A gas-charged cylinder pulls its rod inward all the time. Once its front pin is drawn for service, only this part keeps the rod from running in, against about 22 kN. That is the pull at the shortest stroke, with the robot's arm upright. In normal work it must touch nothing at the cylinder.

The datum is the end face, 64 × 54, of the eye that is screwed on the rod. From there the rod is Ø41 with spanner flats for 30 mm, then Ø45, ground. At the shortest stroke the cylinder's head comes to 89 mm from the datum. The head is Ø95, with a wiper in a Ø55 opening round the rod. The part moves in a fork slot 106 wide.

It should also cover the flats. The eye goes on last, so the part can be slipped over the rod's end. One per robot, 300 a year.

The collar fills the space between eye and head: 86 of the 89 mm, so 3 mm stay free in work. With the pin out, the head meets the collar, and the collar passes the 22 kN straight to the eye's face. No clamp has to hold that force. The pin may be drawn only at the shortest stroke: with the arm level the cylinder pulls 30 kN, and the rod would shoot in by 203 mm before the head met the collar. The service manual must say so.

It is turned from C45 in one piece, since it can be slipped on before the eye. The 45 mm nearest the head are Ø98, which covers the whole head and still clears the slot. The rest is Ø72. There the stress is 22,000 / (π/4 × (72² − 45²)) = 9 MPa. The eye's face does not back the whole ring: they meet on about 1,590 mm², at 14 MPa, which is still little.

The bore is 0.1 over the rod and runs across the neck, so the flats are covered. One M12 lock screw, 24 from the face toward the head, bears on the full Ø45 and only keeps the collar from sliding about. It is 30 long, so its head reaches 22.5 + 30 + 12 = 64.5 from the axis, and half the slot is only 53: the screw must point upward, square to the front pin.

CAD program (CadQuery, mm):

```python
"""Rod collar. z runs along the rod from the axis of the cylinder's rear pin toward the eye, at the stroke with the arm level.
The eye's end face, the brief's datum, lies at z = 957.5, and the collar reaches from there back to z = 871.5. +x points upward."""

import math
import cadquery as cq

LEAD_IN = 0.6  # a chamfer

SHOULDER_X, SHOULDER_Z = -735, 600
PIVOT_X, PIVOT_Z, LEVER = 300, 681, 197
PIN_SPAN = math.hypot(PIVOT_X - SHOULDER_X, SHOULDER_Z + LEVER - PIVOT_Z)
EYE_REACH = 84
ROD_D = 45
COLLAR = [(98, 45), (72, 41)]  # steps (diameter, length) along z
COLLAR_AT = PIN_SPAN - EYE_REACH - sum(length for _, length in COLLAR)

(flange_d, flange_length), (neck_d, neck_length) = COLLAR

piece = (
    cq.Workplane("XY", origin=(0, 0, COLLAR_AT))
    .circle(flange_d / 2)
    .extrude(flange_length)
    .faces(">Z")
    .edges()
    .chamfer(LEAD_IN)
    .faces(">Z")
    .workplane()
    .circle(neck_d / 2)
    .extrude(neck_length)
    .faces(">Z")
    .workplane()
    .hole(ROD_D + 0.1)
    .faces("<Z or >Z")
    .edges()
    .chamfer(LEAD_IN)
)

# lock screw, M12, through the upper wall
lock_screw = (
    cq.Workplane("YZ", origin=(0, 0, COLLAR_AT + 24))
    .circle(12 / 2)
    .extrude(flange_d / 2 + 1)
)

result = piece.cut(lock_screw)
```
